- Carries one drone motor and closes the electronics bay below it.
- Datum: the motor's axis on the bay's top face. x points outward along the arm.
- Bay housing: 96 mm long (x ±48), 49 mm wide in the middle and 44 mm at its ends. It has M3 threads at x ±40, y ±15.5. Behind x = −48 a collar rises above the face.
- Components in the bay reach to 0.5 mm below the face, and to 0.6 mm under two of the motor's screws.
- Motor base: 66 mm across, with a spigot 27.95 mm in diameter and 2.5 mm long, and four M3 threads on a 38 mm circle at 45° to x.
- Loads: 90 N upward and 2.6 N m about the axis.
- Dust and dew.
- Needed: 480 a year.

With only 0.5 mm free below, no screw head may stand under the plate. The motor's four screws are therefore countersunk from below. An M3 countersink is 1.66 mm deep and the spigot is 2.5 mm long, so the plate is 3 mm thick and holds both.

Strength follows easily. The weakest section is across the 28 mm hole, where 21 mm of width remain (31.5 mm³). Half the thrust acts 26.6 mm from the housing's screws: 45 × 26.6/31.5 = 38 MPa, which is low for 6061-T6.

The plate is milled, since the spigot's hole has to centre the motor, and then anodised. Its outline follows the housing, but the rear edge stops at x = −47.5 to clear the collar by 0.5 mm. The four holes for the housing's screws lie outside the motor, so the motor and its plate lift off as one.

CAD program (build123d, mm):

```python
"""Motor plate."""

import math
from build123d import *

CLEAR = {2.5: 2.9, 3: 3.4, 4: 4.5}  # clearance holes
LEAD_IN = 0.5
MOUNT_END = 48
MOUNT_END_W = 44
MOUNT_W = 49
MOUNT_WAIST = 30
MOUNT_CORNER = 7
LID_T = 3
LID_GAP = 0.5
LID_SCREWS = [(x, y) for x in (-40, 40) for y in (-15.5, 15.5)]
SPIGOT_D = 28
BASE_PCD = 38
BASE = (Align.CENTER, Align.CENTER, Align.MIN)
CUT = Mode.SUBTRACT
CENTRE = [(0, 0)]


def turned(x, y, angle):
    a = math.radians(angle)
    return x * math.cos(a) - y * math.sin(a), x * math.sin(a) + y * math.cos(a)


def circle_of(pcd, count, start=0):
    return [turned(pcd / 2, 0, start + 360 / count * k) for k in range(count)]


def both_sides(points):
    """Closes an outline that is symmetric about y = 0."""
    return [*((x, -y) for x, y in points), *reversed(points)]


def boss(d, z0, z1, at=CENTRE, plane=Plane.XY, mode=Mode.ADD):
    with Locations(*(plane.location * Pos(x, y, min(z0, z1)) for x, y in at)):
        Cylinder(d / 2, abs(z1 - z0), align=BASE, mode=mode)


def hole(d, z0, z1, at=CENTRE, plane=Plane.XY):
    boss(d, z0, z1, at, plane, CUT)


def pull(sketch, z0, z1, mode=Mode.ADD):
    """Extrudes a sketch of the XY plane from z0 to z1."""
    extrude(sketch.moved(Pos(0, 0, z0)), z1 - z0, dir=(0, 0, 1), mode=mode)


def lead_in(d, z, way, plane=Plane.XY):
    """Chamfers the mouth of a bore that runs from z along way."""
    with Locations(plane.location * Pos(0, 0, z) * Rot(0 if way > 0 else 180, 0, 0)):
        Cone(d / 2 + LEAD_IN, d / 2, LEAD_IN, align=BASE, mode=CUT)


def countersink(d, z, at):
    """For an M3 screw that comes from below."""
    with Locations(*((x, y, z) for x, y in at)):
        Cone(d / 2, CLEAR[3] / 2, (d - CLEAR[3]) / 2, align=BASE, mode=CUT)


def mount_outline(back=0.0):
    points = [(back - MOUNT_END, MOUNT_END_W / 2), (-MOUNT_WAIST, MOUNT_W / 2), (MOUNT_WAIST, MOUNT_W / 2), (MOUNT_END, MOUNT_END_W / 2)]
    with BuildSketch() as sketch:
        Polygon(*both_sides(points), align=None)
        fillet(sketch.vertices().filter_by(lambda v: v.X > back - MOUNT_END + 1), MOUNT_CORNER)
    return sketch.sketch


BASE_SCREWS = circle_of(BASE_PCD, 4, 45)
COUNTERSINK_D = 6.72  # ISO 10642 M3

with BuildPart() as plate:
    pull(mount_outline(LID_GAP), 0, LID_T)
    hole(SPIGOT_D, 0, LID_T)
    lead_in(SPIGOT_D, LID_T, -1)
    hole(CLEAR[3], 0, LID_T, LID_SCREWS + BASE_SCREWS)
    countersink(COUNTERSINK_D, 0, BASE_SCREWS)

result = plate.part
```
